Water poured into a cleaning robot crosses a gap between its outer shell and its tank, and this part must close that gap so that spills stay outside, away from the electrics. Measured from the middle of the shell's opening, which is 135 × 33 mm, the tank's slot is 124 × 30 mm and sits 7 mm lower in a flat, upright wall; the shell curves and leans 6 degrees, so the gap is 15 mm in the middle and 7 mm at 75 mm to either side. The shell is pushed on from behind after the tank is in place, there is no water pressure, and 1,000 are needed each year.

The gap varies by half, and both walls have their own tolerances, so the seal has to be soft and deep. Closed-cell foam doesn't soak up water, and moulding gives it a back that follows the shell's curve, where it is bonded.

It is a rounded frame, 154 × 56 mm outside with walls about 9 mm thick. Free, its front face stands 4.5 mm beyond the tank's wall. Closing the shell squeezes it by that much: about a quarter of its 20 mm depth in the middle, and over a third of the 12 mm at the ends.

The hole through it is 136 × 38 mm, as wide as the shell's opening and a little taller. Its lower edge lies 2 mm above the lower edge of the tank's slot, so water runs down into the tank and doesn't stand against a lip.

CAD program (build123d, mm):

```python
"""Filler boot. X points to the robot's right, y forward and z up, from the floor under the middle of the drive axle.
The middle of the shell's opening is at x = 0, z = 894, and the tank's wall is at y = -166."""

import math
from functools import cache
from build123d import *
from build123d.topology import SkipClean

WALL = 4
BOND = 0.15  # bond line between shell and boot
LEAN = math.tan(math.radians(1))  # draft of the flanks
WAIST = 105  # y at which the oval of the back runs into the flank
BACK = [  # z, half width, y of the back, fullness of the oval
    (30, 315, -238, 2.15), (200, 314, -238, 2.15), (400, 309.5, -234, 2.15), (600, 299, -223, 2.05),
    (700, 291.5, -213, 2.0), (800, 280.5, -201, 2.0), (870, 270, -192, 2.15), (950, 255, -183, 2.65), (1040, 236, -172, 3.05)]
LAP = WALL + 0.3  # the shell's outer face lies this far inside the oval of the back
FLAP_Z = 894
CUT, KEEP = Mode.SUBTRACT, Mode.INTERSECT


def block(x, y, z):
    """A box between two values on each axis."""
    return Solid.make_box(abs(x[1] - x[0]), abs(y[1] - y[0]), abs(z[1] - z[0]), Plane((min(x), min(y), min(z))))


def outline(points):
    """A face through corners (u, v) or (u, v, radius)."""
    face = Face(Wire.make_polygon([p[:2] for p in points]))
    for u, v, radius in (p for p in points if len(p) > 2):
        face = face.fillet_2d(radius, [min(face.vertices(), key=lambda c: math.hypot(c.X - u, c.Y - v))])
    return face if face.normal_at().Z > 0 else -face


def prism(face, plane, start, end, draft=0):
    """A face drawn on plane, extruded from start to end along the plane's normal; with draft it narrows toward end."""
    base, way = plane.offset(start) * face, plane.z_dir * (end - start)
    if not draft:
        return Solid.extrude(base, way)
    inset = abs(end - start) * math.tan(math.radians(draft))
    return Solid.make_loft([base.outer_wire(), plane.offset(end) * face.outer_wire().offset_2d(-inset, kind=Kind.INTERSECTION)], ruled=True)


def rounded(width, height, radius, u=0, v=0):
    return outline([(u + a * width / 2, v + b * height / 2, radius) for a, b in ((-1, -1), (1, -1), (1, 1), (-1, 1))])


def smooth(rows, z):
    """The values of a table at z, on a smooth curve through its rows."""
    k = max(0, min(sum(row[0] <= z for row in rows) - 1, len(rows) - 2))
    before, a, b, after = rows[max(k - 1, 0)], rows[k], rows[k + 1], rows[min(k + 2, len(rows) - 1)]
    h = b[0] - a[0]
    t = (z - a[0]) / h
    return [(1 + 2 * t) * (1 - t) ** 2 * a[i] + t * t * (3 - 2 * t) * b[i]
            + h * t * (1 - t) * ((1 - t) * (b[i] - before[i]) / (b[0] - before[0]) - t * (after[i] - a[i]) / (after[0] - a[0]))
            for i in range(1, len(a))]


def oval(a, b, fullness, angle):
    s, c = math.sin(math.radians(angle)), math.cos(math.radians(angle))
    r = (abs(s) ** fullness + abs(c) ** fullness) ** (-1 / fullness)
    return a * r * s, b * r * c


def bow(half):
    """A closed section: a curve through the points of its right half and their mirror images, and its chord."""
    points = [Vector(-p.X, p.Y, p.Z) for p in half[:0:-1]] + half
    return Wire([Edge.make_spline(points, parameters=list(range(len(points)))), Edge.make_line(points[-1], points[0])])


QUARTER, STATIONS = 12, 17  # stations round a quarter oval, and with those on the straight flank


def back_point(k, z, inset=0, proud=0, fuller=0, wider=0):
    a, y, n = smooth(BACK, z)
    if k > QUARTER:
        run = (k - QUARTER) * 47
        return Vector(a + wider - inset + LEAN * run, WAIST + run, z)
    x, depth = oval(a + wider - inset, WAIST - y + proud - inset, n + fuller, 90 * k / QUARTER)
    return Vector(x * (1 - LEAN * depth / a), WAIST - depth, z)


@cache
def plain_back(inset, low=560, high=1040, proud=0):
    heights = [low + (high - low) * i / 12 for i in range(13)]
    return Solid.make_loft([bow([back_point(k, z, inset, proud) for k in range(STATIONS)]) for z in heights])


def shelled(outer, room, side=None):
    """A moulding: its outer body less its room, as far as its parting."""
    with SkipClean(), BuildPart() as moulding:
        add(outer)
        add(room, mode=CUT)
        if side:
            add(side, mode=KEEP)
    return moulding.part


BEHIND = Plane.XZ  # its normal points aft
CLEAN_BACK = -166
BOOT_Z, BOOT_SQUEEZE = FLAP_Z - 1, 4.5


def filler_boot_forms():
    """Bonded in the shell and squeezed by the tank, it seals opening to slot, so that what misses the tank or overflows it stays outside."""
    def frame(width, height, radius, start, draft):
        return prism(rounded(width, height, radius, 0, BOOT_Z), BEHIND, start, 200, draft)

    face = CLEAN_BACK + BOOT_SQUEEZE
    return frame(154, 56, 22, -face, 1) & plain_back(LAP + WALL + BOND, 830, 960), frame(136, 38, 14, 150, 1), block((-150, 150), (-300, face), (800, 1000))


result = shelled(*filler_boot_forms())
```
